- Carries a servo actuator on a gimbal beam and passes its reaction torque into the beam: 52 N m steady, 80 N m peak, both ways.
- Datum: the actuator's axis and its flange face; distances run from that face toward the output.
- Actuator: 60 mm flange, 30 mm pilot standing 5 mm proud, eight M5 threads on a 48 mm circle, mass about 1 kg.
- Coupling: 55 mm across, turning, and ending 11 mm from the flange face.
- Beam: 30 mm wide, with a flat seat 45 mm below the axis that runs from the flange face to 36 mm. Four M6 screws come up through it, at 16 and 30 mm and 8 mm either side of centre, reaching 14.5 mm above the seat. A 4 mm dowel at 23 mm stands 5 mm proud.
- Rain and vibration. Ten a year.

Torque tries to rock the bracket sideways off a beam only 30 mm wide, so the foot decides the shape. A plain 10 mm leg has room for one row of screws. I run a sole 36 mm long under the coupling and use all four M6.

With 6 kN of preload per screw, the joint starts to open at 24 kN x 30/6 mm = 120 N m, above the 80 N m peak. The sole is 15 mm high, enough for the screws' 14.5 mm of thread, and its top stays 2.5 mm below the coupling.

The face is a 60 mm disc, 10 mm thick, which leaves 1 mm to the coupling. Its eight screw heads are sunk 5 mm on the coupling side so that they stay clear. The 30 mm bore centres the actuator.

Face, leg and sole are milled from one block of 6061-T6, so the torque crosses no joint between the actuator's flange and the beam's seat.

The part in build123d (millimetres):

```python
"""Drive bracket.

The actuator's axis is Z and the beam lies toward -Y. z = 0 is the coupling side of the face; the actuator's flange lies on z = 10, and its output points to -Z.
"""

import math
from build123d import *

CLEAR = {3: 3.4, 4: 4.5, 5: 5.5, 6: 6.6}
CAP_HEAD = {3: 5.5, 4: 7, 5: 8.5, 6: 10}
LEAD_IN = 0.5
DOWEL_D = 4
BEAM_W = 30
BEAM_TOP = -44
POST_SEAT = 1
BRACKET_FACE_T, BRACKET_SOLE, SOLE_SCREWS, SOLE_AT = 10, (36, 15), (16, 14), -13  # the drive bracket's sole lies under the coupling
ACTUATOR_FACE = (60, 30, 48, 5)
Y = Vector(0, 1, 0)
Z = Vector(0, 0, 1)
ON = (Align.CENTER, Align.CENTER, Align.MIN)
SIDES = (-1, 1)


def grid(wide, high, z=0, centre=(0, 0)):
    return [(centre[0] + i * wide / 2, centre[1] + j * high / 2, z) for i in SIDES for j in SIDES]


def circle_of(count, diameter, z=0, start=45):
    turns = [math.radians(start + 360 * k / count) for k in range(count)]
    return [(diameter / 2 * math.cos(t), diameter / 2 * math.sin(t), z) for t in turns]


def facing(point, way):
    return Plane(origin=point, z_dir=way).location


def pegs(points, d, length, way=Z, mode=Mode.ADD):
    with Locations(*[facing(p, way) for p in points]):
        Cylinder(d / 2, length, align=ON, mode=mode)


def holes(points, d, depth, way=-Z):
    pegs(points, d, depth, way, Mode.SUBTRACT)


def sunk(points, mouth, d, way=-Z):
    """A 90 degree countersink or lead-in."""
    with Locations(*[facing(p, way) for p in points]):
        Cone(mouth / 2, d / 2, (mouth - d) / 2, align=ON, mode=Mode.SUBTRACT)


def seats(points, d, depth, way=-Z):
    holes(points, d, depth, way)
    sunk(points, d + 2 * LEAD_IN, d, way)


def inside_corners(sketch):
    """The corners of an outline in which a cutter leaves its radius."""
    face = sketch.face()
    return [v for v in face.vertices() if sum(face.is_inside(Vector(v) + Vector(p)) for p in circle_of(24, 0.4, start=7)) > 13]


POST_FOOT = BEAM_TOP - POST_SEAT
ACTUATOR_HOLES = circle_of(8, ACTUATOR_FACE[2], start=22.5)


def head_on_leg(radius, wide, thick, square=False):
    """The leg stands in a seat of its beam; the axis is Z."""
    with BuildPart() as plate:
        with BuildSketch() as face:
            if square:
                flank = [(wide / 2, -radius - 7), (radius, -radius), (radius, radius - 3), (radius - 3, radius)]
                Polygon(*flank, *[(-x, y) for x, y in flank[::-1]], align=None)
            else:
                Circle(radius)
            Rectangle(wide, -POST_FOOT, align=(Align.CENTER, Align.MAX))
            fillet(inside_corners(face), 7)
        extrude(amount=thick)
    return plate.part


def unit_face(thick, pilot, screws, size):
    seats([(0, 0, thick)], pilot, thick)
    holes(screws, CLEAR[size], thick, Z)
    holes(screws, CAP_HEAD[size] + 0.5, size, Z)


face = ACTUATOR_FACE
screws = ACTUATOR_HOLES
square = False

outside, pilot, _, size = face
long, high = BRACKET_SOLE
with BuildPart() as bracket:
    add(head_on_leg(outside / 2, BEAM_W, BRACKET_FACE_T, square))
    with Locations((0, POST_FOOT, BRACKET_FACE_T)):
        Box(BEAM_W, high, long, align=(Align.CENTER, Align.MIN, Align.MAX))
    unit_face(BRACKET_FACE_T, pilot, screws, size)
    holes([(x, POST_FOOT, z) for x, z, _ in grid(*SOLE_SCREWS, 0, (0, SOLE_AT))], 6, high, Y)
    seats([(0, POST_FOOT, SOLE_AT)], DOWEL_D + 0.02, high, Y)

result = bracket.part
```
